Behind a positioner's column a servo motor stands out 46 mm through an opening of 324 x 364 mm, whose corners have a radius of 80 mm. Cover it against hands, dust and spatter. Measure from the cover's centre, which is the opening's centre.

Four M6 spacer bolts, 60 mm long and 10 mm across flats, stand on the wall at ±160 mm across and ±172 mm up. One upright side of the cover also carries three panel sockets with M20, M25 and M40 threads. The M25 socket carries the motor's 400 V. Their hexagon flanges measure 27, 33 and 50 mm across flats, and the M40 socket reaches 40 mm inward. Plugs are pulled by hand. The cover comes off for service, with the sockets still wired. Nothing else loads it. We build 40 a year.

A folded tray suits a light cover at 40 a year: one laser-cut blank with all its holes, four bends, no tool of its own. I use DC01 sheet, 2 mm thick, painted.

The tray is 380 mm square, so it overlaps the opening on all sides and takes in the spacer bolts. Its floor rests on them, 60 mm off the wall. The rim is 61.5 mm high overall and ends 0.5 mm short of the wall; the cover is thus clamped on its four supports and never rocks on its edge. The corners are relieved by 5 mm, so that neighbouring bends don't collide. Sides as short as the bends, 370 mm, would leave a slot 4.2 mm wide up each corner, which lets in dust and spatter. Above the bends the sides are therefore 375 mm long, which leaves 0.7 mm; sealant fills these seams and the reliefs at the floor. The 0.5 mm gap between rim and wall, 1.5 m long in all, would let in dust too. A strip of soft foam, 1 mm thick and 10 mm wide, is therefore glued to the wall all along the rim, which squeezes it by half; the cover still rests on its four supports.

The sockets' holes have 0.4 mm of play and sit in one side, 70 mm apart and 32 mm from the outer face. The M40 flange is 58 mm over its corners and nearly fills the rim's height, so this middle line is the only place for it. The 6.6 mm screw holes take M6.

Without an earth, a fault at the 400 V socket could make the cover live. Its floor therefore has one more 6.6 mm hole, 130 mm across toward the sockets and 140 mm up, with the paint kept off round it inside. An M6 screw and nut there hold a 4 mm² earth lead, which runs to a screw of its own on bare metal of the wall and is long enough to stay on when the cover comes off. The wall has no hole for that screw yet: I ask its designer for a tapped M6 hole, 140 mm across toward the sockets and 172 mm up, which is 11 mm from the opening's edge and 20 mm from the spacer bolt.

The model, in FreeCAD:

```python
"""Drive cover. A folded tray with relieved corners, its outside on z = 0. Z points to the wall and Y down."""

import FreeCAD as App
import Part
from FreeCAD import Vector

CLEARANCE = {3: 3.4, 4: 4.5, 5: 5.5, 6: 6.6, 8: 9, 10: 11, 12: 13.5, 16: 17.5, 20: 22}  # ISO 273 medium
WELD_THREAD = 40
COVER_W = 380
COVER_DEPTH = 62
COVER_T = 2
COVER_FLAT = COVER_W - 4 * COVER_T - 2
COVER_SIDE = COVER_W - 2 * COVER_T - 1  # length of the sides above the bends; sealant fills the seams


def corners(u, v):
    return [(-u, -v), (u, -v), (u, v), (-u, v)]


COVER_SCREWS = corners(160, 172)
COVER_EARTH = (130, -140)  # left bare inside
HEAD_PORTS = {25: (-50, 32), 20: (20, 32), WELD_THREAD: (90, 32)}  # by thread: power, resolver and welding return, in the cover's +X side


def rounded_block(width, length, bottom, top, radius):
    """A block along Y with its two long bottom edges rounded."""
    block = Part.makeBox(width, length, top - bottom, Vector(-width / 2, -length / 2, bottom))
    edges = [e for e in block.Edges
             if abs(e.CenterOfMass.z - bottom) < 1e-6 and abs(e.CenterOfMass.x) > width / 4]
    return block.makeFillet(radius, edges)


def channel(width, height, t, r, length):
    """A folded U that stands on z = 0 and runs along Y."""
    outside = rounded_block(width, length, 0, height, r + t)
    inside = rounded_block(width - 2 * t, length, t, height, r)
    return outside.cut(inside)


bend, rim = 2 * COVER_T, COVER_DEPTH - 0.5
sides = [Part.makeBox(COVER_T, COVER_SIDE, rim - bend, Vector(x, -COVER_SIDE / 2, bend))
         for x in (-COVER_W / 2, COVER_W / 2 - COVER_T)]
fold = channel(COVER_W, rim, COVER_T, COVER_T, COVER_FLAT).multiFuse(sides).removeSplitter()
cover = fold.fuse(fold.rotated(Vector(0, 0, 0), Vector(0, 0, 1), 90)).removeSplitter()

holes = [Part.makeCylinder(CLEARANCE[6] / 2, COVER_T, Vector(x, y, 0))
         for x, y in [*COVER_SCREWS, COVER_EARTH]]
for thread, (y, z) in HEAD_PORTS.items():
    holes.append(Part.makeCylinder((thread + 0.4) / 2, COVER_T, Vector(COVER_W / 2 - COVER_T, y, z), Vector(1, 0, 0)))

result = cover.cut(holes)
Part.show(result)
```
